Above the rollers of a rice machine, a shelf bridges two frame plates and carries the front cover, the hopper's lock, a sensor and the support of the thickness adjuster.

- Datum: x from the centre, y from the front, z from the bench.
- Plates' inner faces at x = -132 and 140; M4 clearance holes at (y 62, z 361) and (116, 385). Their front edge is an arc of radius 237 about (255, 256). On each inner face a 14 mm post for the lid stands at (68, 387).
- Mounting plane: z = 350. M4 threads are needed for hinges at x = ±81 and ±107, y = 44, and for lock brackets at x = 29 and -31, y = 100 and 124.
- The adjuster's support hangs below from M4 bolts at x = -27, y = 56 and 72; the sensor at x = 75, y = 110 and 124.
- The support can push or pull with 200 N if rice jams.
- Moving parts below reach z = 344; the hopper's handle passes at z = 356.
- Washed daily. Yearly need: 300.

A 200 N jam load near the middle of a 272 mm span decides the section. Taken as simply supported, the moment is 200 x 272/4 = 13,600 N mm. A flat 98 x 2 mm strip would see 208 MPa, about the yield of 304. With the front edge folded down to 14 mm the section has about 1,400 mm⁴, and the stress falls to some 119 MPa.

So the deck is 2 mm stainless 304, laser-cut and folded. Its underside at z = 348 clears the moving parts by 4 mm. The side flanges rise to z = 400 to reach both screws in each plate, and their front corners are cut on a slope to stay inside the plates' arc and to clear the lid's posts, by about 2 mm.

Clinch nuts under the sheet take the hinges and lock brackets, so these are bolted from above. The support and the sensor have plain 4.5 mm holes, through which their bolts pass down from above.

The part in build123d (millimetres):

```python
"""Deck."""

from build123d import *

def grid(us, vs):
    return [(u, v) for u in us for v in vs]


HEAVY = 2
CLEAR = {3: 3.4, 4: 4.5, 5: 5.5, 6: 6.6}
CLINCH = {3: 4.2, 4: 5.4}
LEFT = -132
RIGHT = 140
DECK_Z = 350
DECK_SCREWS = [(62, 361), (116, 385)]
HANGER_BOLTS = grid((-27,), (56, 72))
LOCK, LOCK_X, LOCK_BOLTS = (112, 366), (15, -17), grid((14,), (-12, 12))
SENSOR_BOLTS = grid((75,), (110, 124))
HINGE_X = 94
HINGE_HOLES = (-13, 13)
HINGE_BOLT_Y = 44
COVER_SCREW_Z = 340
COVER_SCREWS = [(side * HINGE_X + dx, COVER_SCREW_Z) for side in (-1, 1) for dx in HINGE_HOLES]


def at_x(x):
    """Sketch in (y, z); extrudes to the right."""
    return Plane.YZ.offset(x)


def at_y(y):
    """Sketch in (x, z); extrudes forward."""
    return Plane.XZ.offset(-y)


def at_z(z):
    return Plane.XY.offset(z)


def moved(points, by, way=1):
    return [(by[0] + way * u, by[1] + way * v) for u, v in points]


def outline(plane, corners, r=0):
    """A polygon; a corner's third number, or else r, rounds it."""
    with BuildSketch(plane) as sketch:
        Polygon(*[c[:2] for c in corners], align=None)
        for c in corners:
            if radius := c[2] if len(c) > 2 else r:
                fillet(sketch.vertices().sort_by_distance((c[0], c[1], 0))[0], radius)
    return sketch.sketch


def folded(plane, line, t):
    """Section of a sheet bent at a radius of one thickness; the metal lies left of the line."""
    ways = [(Vector(b) - Vector(a)).normalized() for a, b in zip(line, line[1:])]
    face, back = [], []
    for point, a, b in zip(line, ways[:1] + ways, ways + ways[-1:]):
        turn = a.cross(b).Z
        far = Vector(point) + Vector(-a.Y - b.Y, a.X + b.X) * (t / (1 + a.dot(b)))
        near_r, far_r = (0, 0) if abs(turn) < 1e-6 else (2 * t, t) if turn > 0 else (t, 2 * t)
        face.append((*point, near_r))
        back.append((far.X, far.Y, far_r))
    return outline(plane, face + back[::-1])


def discs(plane, points, d):
    with BuildSketch(plane) as sketch:
        with Locations(*points):
            Circle(d / 2)
    return sketch.sketch


def cut(sketch, depth):
    extrude(sketch, amount=depth, mode=Mode.SUBTRACT)


def drill(plane, points, d, depth):
    cut(discs(plane, points, d), depth)


def side_flanges(z, t, y0, y1, reach):
    """Flanges that lie against both frame plates, on a sheet whose top is at z; reach is negative if they hang down."""
    ends = [(LEFT, z + reach), (LEFT, z - t), (RIGHT, z - t), (RIGHT, z + reach)] if reach > 0 else [(RIGHT, z + reach), (RIGHT, z), (LEFT, z), (LEFT, z + reach)]
    extrude(folded(at_y(y1), ends, t), amount=y1 - y0)


def between_plates(line, t):
    """A folded sheet that spans the bay and leaves room for its side flanges."""
    extrude(folded(at_x(LEFT + 2 * t), line, t), amount=RIGHT - LEFT - 4 * t)


def flange_nut_holes(points, m, t):
    drill(at_x(LEFT), points, CLINCH[m], t)
    drill(at_x(RIGHT), points, CLINCH[m], -t)


def lock_bolts():
    return moved(LOCK_BOLTS, (LOCK_X[0], LOCK[0])) + moved(LOCK_BOLTS, (LOCK_X[1], LOCK[0]), -1)


def hinge_bolts():
    return [(x, HINGE_BOLT_Y) for x, _ in COVER_SCREWS]


with BuildPart() as deck:
    between_plates([(132, DECK_Z), (34, DECK_Z), (34, DECK_Z - 14)], HEAVY)
    side_flanges(DECK_Z, HEAVY, 48, 132, 50)
    cut(outline(at_x(LEFT), [(47, 366), (118, 401), (47, 401)]), RIGHT - LEFT)
    flange_nut_holes(DECK_SCREWS, 4, HEAVY)
    drill(at_z(DECK_Z), lock_bolts() + hinge_bolts(), CLINCH[4], -HEAVY)
    drill(at_z(DECK_Z), HANGER_BOLTS + SENSOR_BOLTS, CLEAR[4], -HEAVY)

result = deck.part
```
